- Inner pane of a double window in the fold-down door of an incubated shaker; cultures are watched through it.
- It covers an opening 590 mm wide and 240 mm high in the door's inner sheet, from the chamber side. At least 500 x 200 mm must stay clear to look through.
- The outer glass lies 44 mm away; the air between them insulates.
- Two rails stand on the same sheet, their inner faces 320 mm to each side of the window's centre. A loaded tray slides along them, 34 mm above the sheet.
- With the door shut the pane hangs upright; with the door open it lies flat, facing up.
- Chamber up to 65 °C, room about 20 °C. Wiped with mild detergent and 70% ethanol, by a hand pressing with about 50 N. Flasks may break above it.
- 800 a year.

Glass stays clear under ethanol and wiping, so the pane is a flat sheet of soda-lime glass, cut, edged and then toughened, because hands and broken flasks meet it when the door lies open.

- **620 x 270 mm.** This laps the opening by 15 mm all round and leaves the whole 590 x 240 mm to look through. The lap gives 620 x 270 - 590 x 240 = 25,800 mm² for an elastic bond. The pane weighs about 1.7 kg, or 16 N, so the bond carries under 0.001 MPa when the door is shut. Each rail stays 10 mm away.
- **4 mm thick.** Taking a strip as wide as the 240 mm span, a 50 N hand gives 50 x 240 / 4 / (240 x 4² / 6) = 4.7 MPa, little for toughened glass. The tray passes 30 mm above.
- **No holes.** The bond holds the pane, so nothing interrupts the surface to be wiped. The corners are rounded to 2 mm.

CAD program (build123d, mm):

```python
"""Inner pane."""

from build123d import *

GLASS_T = 4
GLASS_R = 2
WINDOW_X = 295
WINDOW_H = 240
PANE_LAP = 15
X, Y, Z = Vector(1, 0, 0), Vector(0, 1, 0), Vector(0, 0, 1)


def raise_sketch(sketch, axis, span, mode):
    plane = Plane.YZ if axis == X else Plane.XZ if axis == Y else Plane.XY
    extrude(Pos(axis * span[0]) * (plane * sketch), span[1] - span[0], dir=axis, mode=mode)


def pads(axis, places, size, span, radius=0, mode=Mode.ADD):
    with BuildSketch() as drawn, Locations(*places):
        RectangleRounded(*size, radius) if radius else Rectangle(*size)
    raise_sketch(drawn.sketch, axis, span, mode)


PANE_SIZE = (2 * (WINDOW_X + PANE_LAP), WINDOW_H + 2 * PANE_LAP)

with BuildPart() as p:
    pads(Z, [(0, 0)], PANE_SIZE, (0, GLASS_T), GLASS_R)

result = p.part
```
